This part leads water from a rescue buoy's keel to a pump impeller, and carries the pump's bearings and motor.

Datum: the pump axis; z = 0 at the nozzle joint, forward positive; y toward the deck. Sizes in mm.
- Nozzle: M4 screws on a 54 square. Its 60.1 ring, bored 56.6, projects 3 forward.
- Bearing housing: a 29.96 barrel with an O-ring, z = 50 to 108; flange at z = 108, M4 on a 41 square.
- Bed: holes of 5.4 at x = ±22.5, y = 56, ahead of z = 108.
- Intake gasket: plane y = −33.5, window 62 × 173.5 from z = 7.5.
- Intake plate: M4 at x = ±41, z = 10 and x = ±37, z = 188.5, faces at y = −31.5.
- Hull pocket: 80 wide at its seat, y = −26, narrowing to 72.8 at its floor, y = 77. The plate's ears stay outside the seat.
- Controller: M4 at y = 35; x = ±24, z = 19 and x = 0, z = 86.
- Leads pass above y = 27.5, 30 wide.
- Impeller tip gap 0.3; no air may reach the water.
- 130 N thrust, 2 N·m; sea water. 1,200 a year.

With this many interfaces and 1,200 a year, one moulding replaces a bracketed assembly. Glass-filled PBT takes up hardly any water, so the bores keep their size.

The channel is a U open toward the keel, with sides flared by 5°, so the main core draws straight out. Its 3 mm roof bends round a 60 mm radius to a 38° slope. One slide forms the aft bore, another the bearing tube.

Moulding alone won't hold a 0.3 mm tip gap. Stock is left on the flange, the ring's 60.14 mm pilot and the 30 mm tube, and all are cut in one clamping so that they run true.

The tube is closed from the channel's roof to the bulkhead, so no air gets in along the housing. Gussets tie the bulkhead to the channel. Two lugs reach up to the bed with 5 mm dowel holes, and the leads pass between them. The nozzle flange is 5 mm thick at its upper screws and 8 mm at its lower corners, where it closes the channel; small corings thin these. Screw holes are moulded at 5 mm for heat-set M4 inserts.

The part in FreeCAD (millimetres):

```python
"""Intake duct. The wear ring's pilot and the tube are bored in line.

z counts from the buoy's tail: the nozzle joint, the brief's z = 0, is at z = 86 here. The solid's y counts from the pump axis,
but SEAT_Y, POCKET_Y, AXIS_Y, PLATE_BOSS_Y and the y in PLATE_SCREWS count from a plane 71 above it.
"""

import math
import FreeCAD as App
import Part
from FreeCAD import Vector

SEAT_Y = -97
POCKET_Y = 6
INSERT_D, INSERT_L = 5, 5  # the moulded hole for a heat-set M4 insert, whose knurl melts into it
PLATE_SCREWS = [(x * side, y, z) for x, y, z in ((37, -109.5, 274.5), (41, -105.5, 96)) for side in (1, -1)]  # under the heads
PLATE_BOSS_Y, EAR_ROOTS = -102.5, [(31, 266), (-31, 266), (33, 96), (-33, 96)]
INTAKE_FRAME = [(35.3, 86, 1), (35.3, 102, 2), (38, 106, 2), (38, 273.5, 17)]
AXIS_Y = -71  # as low as the intake plate lets it lie, so that the pump stays primed
FLOOR = POCKET_Y - AXIS_Y
SHELL = 3
IMPELLER_D = 56
TIP_GAP = 0.3
RING_OD = 60
RING_PILOT = 3
RING_ID = IMPELLER_D + 2 * TIP_GAP
PRESS = 0.1
SLIP = 0.04
JOINT_Z, JOINT_HALF, JOINT_SCREW, BLOCK_T = 86, 33.5, 27, 9
LUG_X = 22.5
LUG_Y = 56
FLANGE_CORES = [(14.5, -30.3, 2.6), (19.5, -30.6, 2.6), (21, -26, 3), (26, -21, 3.2), (31.3, -23, 2.6), (30.5, -18, 3), (30.5, -13, 2.6), (31.8, -31, 2.4)]  # x, y, diameter: they thin the flange's corners
RAMP_Z, RAMP_R, RAMP_SLOPE, FLARE = JOINT_Z + BLOCK_T, 60, 38, 5
FRAME_Y, EAR_Y, LUG_TOP = -30.5, SEAT_Y - 0.5 - AXIS_Y, LUG_Y + 7
BULKHEAD_Z = 194
BULKHEAD_HALF = 27.5
PEG_D = 5
TUBE_D = 30
TUBE_WALL = 2.5
HOLLOW_HALF, HOLLOW_FLOOR = 15.5, -28.7  # under the tube
MOUNT_SCREW = 20.5
FINGER_X = 15
ESC_Y = 35
ESC_SCREWS = [(24, 105), (-24, 105), (0, 172)]  # x, z
KEEL = Vector(0, -1, 0)  # the way toward the keel


def tan(degrees):
    return math.tan(math.radians(degrees))


def square(half):
    return [(x, y) for x in (half, -half) for y in (half, -half)]


def polygon_face(points):
    return Part.Face(Part.makePolygon(points + points[:1]))


def both_sides(half):
    """Corners (x, z, radius) of a symmetric outline from its port half."""
    return half + [(-x, z, r) for x, z, r in half[::-1]]


def rounded_outline(corners, y):
    """A face at y from its corners (x, z, radius)."""
    points = [Vector(x, y, z) for x, z, _ in corners]
    bends = []
    for i, (_, _, radius) in enumerate(corners):
        corner = points[i]
        back = (points[i - 1] - corner).normalize()
        ahead = (points[(i + 1) % len(points)] - corner).normalize()
        half = back.getAngle(ahead) / 2
        reach = radius / math.tan(half)
        middle = corner + (back + ahead).normalize() * (radius / math.sin(half) - radius)
        bends.append((corner + back * reach, middle, corner + ahead * reach))
    edges = []
    for i, bend in enumerate(bends):
        edges.append(Part.Arc(*bend).toShape())
        edges.append(Part.LineSegment(bend[2], bends[(i + 1) % len(bends)][0]).toShape())
    return Part.Face(Part.Wire(edges))


def slot(a, b, radius):
    """A face in a plane of constant y, round about a and b."""
    along = (b - a).normalize() * radius
    across = along.cross(Vector(0, 1, 0))
    return Part.Face(Part.Wire([
        Part.LineSegment(a + across, b + across).toShape(),
        Part.Arc(b + across, b + along, b - across).toShape(),
        Part.LineSegment(b - across, a - across).toShape(),
        Part.Arc(a - across, a - along, a + across).toShape(),
    ]))


def behind(point, normal):
    """The space behind a plane, as a large box."""
    box = Part.makeBox(600, 600, 600, Vector(-300, -300, -600))
    box.Placement = App.Placement(point, App.Rotation(Vector(0, 0, 1), normal)) * box.Placement
    return box


def drafted(x0, x1, z0, z1, depth, taper):
    """A block from y = 0 to depth, whose four sides draw in by taper."""
    inset = depth * tan(taper)
    return Part.makeWedge(x0, 0, z0, z0 + inset, x0 + inset, x1, depth, z1, z1 - inset, x1 - inset)


def trough(wall, start):
    """The intake's channel: a flared U that climbs from the impeller to the keel."""
    def section(z):
        bend = RAMP_R * math.sin(math.radians(RAMP_SLOPE))
        run = min(max(z - RAMP_Z, 0), bend)
        lean = math.asin(run / RAMP_R)
        centre = wall * (1 / math.cos(lean) - 1) - RAMP_R * (1 - math.cos(lean)) - max(z - RAMP_Z - bend, 0) * tan(RAMP_SLOPE)
        r, a = RING_ID / 2 + 0.1 + wall, math.radians(FLARE)
        side, far = (r * math.cos(a), centre + r * math.sin(a)), (r * math.cos(a) + 70 * math.sin(a), centre - 70)
        left, right = (Vector(k * side[0], side[1], z) for k in (-1, 1))
        return Part.Wire([Part.Arc(right, Vector(0, centre + r, z), left).toShape(),
                          *Part.makePolygon([left, Vector(-far[0], far[1], z), Vector(far[0], far[1], z), right]).Edges])

    return Part.makeLoft([section(start + 10 * k) for k in range(13)], True, False, False, 8)


def duct_mouth():
    """The water's way, open toward the keel; its aft wall has draft."""
    channel = trough(0, RAMP_Z - 2)
    return channel.common(behind(Vector(0, RING_ID / 2, RAMP_Z - 0.1), Vector(0, tan(1), -1)))


def duct_cores():
    """What the slides leave open. Aft: bore, ring's pilot, inserts, corings. Forward: the tube, the hollow under it, inserts, dowels."""
    r, hood = TUBE_D / 2, trough(SHELL, RAMP_Z - 4)
    z = JOINT_Z - 1
    bore = Part.makeCone(RING_ID / 2, RING_ID / 2 - 0.1, BLOCK_T + 1, Vector(0, 0, z))
    aft = [Part.makeCylinder((RING_OD + PRESS + SLIP) / 2, RING_PILOT + 1.2, Vector(0, 0, z))]
    aft += [Part.makeCylinder(INSERT_D / 2, INSERT_L + 3, Vector(x, y, z)) for x, y in square(JOINT_SCREW)]
    for x, y, d in FLANGE_CORES:
        for side in (1, -1):
            aft.append(Part.makeCone(d / 2, d / 2 - 0.1, BLOCK_T - 1.5, Vector(side * x, y, z)))

    top, depth, taper = BULKHEAD_Z + 1, 32, 0.55
    tube_r = r + TUBE_WALL - 0.3
    hollow = drafted(-HOLLOW_HALF, HOLLOW_HALF, HOLLOW_FLOOR, -9.5, depth, taper)
    hollow = hollow.rotated(Vector(0, 0, 0), Vector(1, 0, 0), -90).translated(Vector(0, 0, top))
    hollow = hollow.cut(Part.makeCone(tube_r + depth * tan(taper), tube_r, depth, Vector(0, 0, top - depth)))
    hollow = hollow.cut(hood)
    way = polygon_face([Vector(x, 0, z) for x, z in (
        (0, RAMP_Z + 20), (r, RAMP_Z + 20), (r, BULKHEAD_Z - 2), (r + 0.7, BULKHEAD_Z), (r + 0.7, top), (0, top))])
    fore = [way.revolve(Vector(0, 0, 0), Vector(0, 0, 1), 360)]
    fore += [Part.makeCylinder(INSERT_D / 2, INSERT_L + 2, Vector(x, y, top - INSERT_L - 2)) for x, y in square(MOUNT_SCREW)]
    fore += [Part.makeCylinder(PEG_D / 2, INSERT_L + 1, Vector(x, LUG_Y, top - INSERT_L - 1)) for x in (LUG_X, -LUG_X)]  # ISO 8742: 5 H11
    return bore.multiFuse(aft).removeSplitter(), hollow.multiFuse(fore).removeSplitter()


def duct_solid():
    """The duct before it is cored."""
    outside, deep, r = trough(SHELL, RAMP_Z - 4), JOINT_HALF - FRAME_Y, TUBE_D / 2 + TUBE_WALL
    outside = outside.common(behind(Vector(0, FRAME_Y - 1, 0), KEEL))
    frame = rounded_outline(both_sides(INTAKE_FRAME), FRAME_Y).extrude(KEEL * SHELL)

    # the flange for the nozzle
    block = polygon_face([Vector(x, y, JOINT_Z) for x, y in (
        (-JOINT_HALF - deep * tan(1), FRAME_Y), (JOINT_HALF + deep * tan(1), FRAME_Y),
        (JOINT_HALF, JOINT_HALF), (-JOINT_HALF, JOINT_HALF))]).extrude(Vector(0, 0, BLOCK_T))
    corners = [e for e in block.Edges if e.CenterOfMass.y > JOINT_HALF - 0.1 and abs(e.CenterOfMass.x) > 1]
    block = block.makeFillet(JOINT_HALF - JOINT_SCREW, corners)
    block = block.common(behind(Vector(0, JOINT_SCREW, JOINT_Z + INSERT_L), Vector(0, tan(0.6), 1)))

    # from the channel to the bulkhead
    gussets = []
    for x in (BULKHEAD_HALF - 1.5, 1.5 - BULKHEAD_HALF):
        gusset = drafted(x - 1.5, x + 1.5, BULKHEAD_Z - 63, BULKHEAD_Z - 1, 50, 0.6).translated(Vector(0, FRAME_Y, 0))
        gussets.append(gusset.common(behind(Vector(0, MOUNT_SCREW - 7, BULKHEAD_Z), Vector(0, 1, -tan(24)))))

    # closed from the channel's roof to the bulkhead, so that the pump draws no air along the housing
    z = BULKHEAD_Z - 1
    left, right = Vector(-r, 0, z), Vector(r, 0, z)
    tube = Part.Face(Part.Wire([
        Part.Arc(right, Vector(0, r, z), left).toShape(),
        *Part.makePolygon([left, Vector(-r - 0.5, FRAME_Y, z), Vector(r + 0.5, FRAME_Y, z), right]).Edges,
    ])).extrude(Vector(0, 0, RAMP_Z + 22 - BULKHEAD_Z))

    # carries the bearing housing; two lugs with dowels reach to the bed
    bulkhead = drafted(-BULKHEAD_HALF - 1, BULKHEAD_HALF + 1, BULKHEAD_Z - INSERT_L - 0.5, BULKHEAD_Z + 2, LUG_TOP - FRAME_Y, 0.55)
    bulkhead = bulkhead.translated(Vector(0, FRAME_Y, 0)).common(behind(Vector(0, 0, BULKHEAD_Z), Vector(0, 0, 1)))
    fingers = polygon_face([Vector(x, y, BULKHEAD_Z + 1) for x, y in (
        (-FINGER_X, BULKHEAD_HALF), (FINGER_X, BULKHEAD_HALF), (FINGER_X + 1, FLOOR), (-FINGER_X - 1, FLOOR))])
    bulkhead = bulkhead.cut(fingers.extrude(Vector(0, 0, -10)))  # way for leads and hose

    # for the speed controller, cored down to the wall that they stand on
    bosses = []
    for x, z in ESC_SCREWS:
        foot = Vector(x, ESC_Y, z)
        boss = Part.makeCone(4.6, 5, 30, foot, KEEL)
        boss = boss.cut(Part.makeCylinder(INSERT_D / 2, INSERT_L, foot, KEEL))
        bosses.append(boss.cut(Part.makeCone(2.4, 2.1, 25, foot, KEEL)))

    # ears for the intake plate
    ears, holes = [], []
    y = PLATE_BOSS_Y - AXIS_Y
    for (x, _, z), root in zip(PLATE_SCREWS, EAR_ROOTS):
        ears.append(slot(Vector(root[0], y, root[1]), Vector(x, y, z), 4).extrude(KEEL * -SHELL))
        ears.append(Part.makeCone(4.5, 4.7, INSERT_L, Vector(x, EAR_Y, z), KEEL))
        holes.append(Part.makeCylinder(INSERT_D / 2, INSERT_L, Vector(x, EAR_Y, z), KEEL))

    duct = outside.multiFuse([block, bulkhead, *gussets, tube, *bosses]).removeSplitter()
    duct = duct.multiFuse([frame, *ears]).removeSplitter()
    for hole in holes:
        duct = duct.cut(hole)
    return duct.removeSplitter()


duct, hollows = duct_solid(), [duct_mouth(), *duct_cores()]
for hollow in hollows:
    duct = duct.cut(hollow)

result = duct.removeSplitter()
Part.show(result)
```
